We need the fixed steel front of a 10 kV switch cubicle. It is earthed, keeps people off live parts and carries the cubicle's door.

Zero is the main shaft's axis; x runs right, z up.
- Wall flanges: middles at x -45 and 575, shared with the next fronts; 6.3 mm screws with 22 mm washers at z -500 and 1090.
- Floor at z -935; guards take over from 1070.
- Shafts of 25 mm at z 0 and -190.
- Handle stops: 12 mm pins at (49.5, 49.5) and (49.5, -239.5), each taking 1.8 kN.
- Door: 350 x 800, centre (335, -402).
- Glass: 330 x 170, centre (315, 150).
- Screen tab: 40 x 6, centre (340, 3).
- Padlock: at OFF the handle stands upright, its back 56 in front of the panel, with a 10 mm hole at z 380.

It must leave through a doorway 2056 high, upright. 240 a year, indoors.

Nearly everything here is an opening in one plane, so the front is a flat sheet, cut by laser. It is 3 mm DC01: a handle forced against its stop presses the edge of a hole with 1.8 kN / (12 x 3 mm) = 50 MPa.

The sheet is 2040 mm high, so it passes the doorway upright, and 619 mm wide. Neighbours thus meet with a 1 mm gap on the middle of a wall flange. Their edges are notched for the screws, and one washer holds both. The screw seats stay free of paint, which earths the front.

The door opening is 320 x 770 mm, so the door laps it by 15 mm all round. The window is 300 x 140 mm, for the same lap under the glass. The shaft holes are 27 mm: the shafts run in their own bushes and mustn't rub here.

The only folds make the padlock tab. A tongue at the left edge comes forward and turns inward, 5 mm behind the handle, with a 10 mm hole to match.

The part in FreeCAD (millimetres):

```python
"""Feeder front. x = 0 lies 60 to the left of the main shaft's axis, and z = 0 is level with it. y = 0 is the outside, and y runs inward."""

from math import cos, radians, sin

import FreeCAD as App
import Part
from FreeCAD import Vector

SHEET = 2
CUBICLE_W = 620
FRONT_Y = 180
FRONT_T = 3
POLE_Y = 560
BUS_Z = 1480
BUS_OFFSET = 380
FRONT_ZS = (170, 2210)
FRONT_SCREW_ZS = (600, 2190)
SHAFT_X = 60
JOURNAL_D = 25
EARTH_Z = -190
SCREEN_T = 6
SCREEN_TAB_W = 40
SCREEN_TAB_X = 400
FACE_Y = FRONT_Y - FRONT_T - POLE_Y  # the outside of the front, counted from the switch's middle pole
STOP_R = 70
STOP_D = 12
SWITCH_HANDLE = [(0, 0), (122, 0), (122, 55), (510, 55)]
HANDLE_PASS = 5
LOCK_OFF_R = 380
PADLOCK_HOLE = 10
LOCK_TAB_W = 26
LOCK_TAB_L = 45
CELL_DOOR_X = (220, 570)
CELL_DOOR_TOP = -2
CELL_DOOR_HS = (800, 300)
CELL_LAP = 15
WINDOW_AT = (375, 150)
WINDOW = (300, 140)
BACK = Vector(0, 1, 0)


def polar(radius, angle, about=(0, 0)):
    return about[0] + radius * cos(radians(angle)), about[1] + radius * sin(radians(angle))


def block(x0, x1, y0, y1, z0, z1):
    return Part.makeBox(x1 - x0, y1 - y0, z1 - z0, Vector(x0, y0, z0))


def span(x0, x1, z0, z1, r=0):
    """A cutter through the front, with round corners if r is given."""
    cutter = block(x0, x1, -1, FRONT_T + 1, z0, z1)
    if r:
        cutter = cutter.makeFillet(r, [e for e in cutter.Edges if e.BoundBox.YLength > 1])
    return cutter


def rect(w, h, at=(0, 0), r=0):
    return span(at[0] - w / 2, at[0] + w / 2, at[1] - h / 2, at[1] + h / 2, r)


def holes(centres, d, y=0):
    """Cutters through a sheet whose outside is at y."""
    return [Part.makeCylinder(d / 2, FRONT_T + 2, Vector(x, y - 1, z), BACK) for x, z in centres]


STOP_PINS = (polar(STOP_R, 45, (SHAFT_X, 0)), polar(STOP_R, -45, (SHAFT_X, EARTH_Z)))
SECTOR_Y = FACE_Y - 1  # the back of the disc at a handle's root, counted likewise
FLANGE_SCREW_X = 16


def padlock_tab(front, edge, hole, off):
    """Folded out from a notch in an edge of the front, and back behind a handle that stands off so far."""
    (x, z), w, t = hole, LOCK_TAB_W / 2, FRONT_T
    y = SECTOR_Y - FACE_Y - off + HANDLE_PASS
    root = x - min(x - edge, LOCK_TAB_L)
    notch = span(edge - 1, root + 3 * t, z - w - t, z + w + t)

    points = [
        (root + 4 * t, t), (root, t), (root, y), (x + w, y),
        (x + w, y + t), (root + t, y + t), (root + t, 0), (root + 4 * t, 0),
    ]
    profile = Part.makePolygon([Vector(px, py, z - w) for px, py in points + points[:1]])
    tab = Part.Face(profile).extrude(Vector(0, 0, 2 * w))
    # the outside of the bends, then the inside
    for bend_x, r in ((root, 2 * t), (root + t, t)):
        bends = [e for e in tab.Edges if abs(e.CenterOfMass.x - bend_x) < 0.001 and e.BoundBox.ZLength > w]
        tab = tab.makeFillet(r, bends)
    tab = tab.cut(holes([hole], PADLOCK_HOLE, y)[0])

    return front.cut(notch).fuse(tab).removeSplitter()


door_h = CELL_DOOR_HS[0]


def level(z):
    return z - BUS_Z + BUS_OFFSET


joint = FLANGE_SCREW_X - SHEET / 2

front = block(joint + 0.5, joint + CUBICLE_W - 0.5, 0, FRONT_T, *map(level, FRONT_ZS))
cutters = [
    span(CELL_DOOR_X[0] + CELL_LAP, CELL_DOOR_X[1] - CELL_LAP, CELL_DOOR_TOP - door_h + CELL_LAP, CELL_DOOR_TOP - CELL_LAP, 8),
    rect(*WINDOW, WINDOW_AT, 15),
    rect(SCREEN_TAB_W + 0.6, SCREEN_T + 0.6, (SCREEN_TAB_X, SCREEN_T / 2)),
]
cutters += holes([(SHAFT_X, 0), (SHAFT_X, EARTH_Z)], JOURNAL_D + 2)
cutters += holes(STOP_PINS, STOP_D + 0.4)
cutters += holes([(joint + x, level(z)) for x in (0, CUBICLE_W) for z in FRONT_SCREW_ZS], 8)
front = front.cut(cutters)

result = padlock_tab(front, joint + 0.5, (SHAFT_X, LOCK_OFF_R), SWITCH_HANDLE[-1][1])
Part.show(result)
```
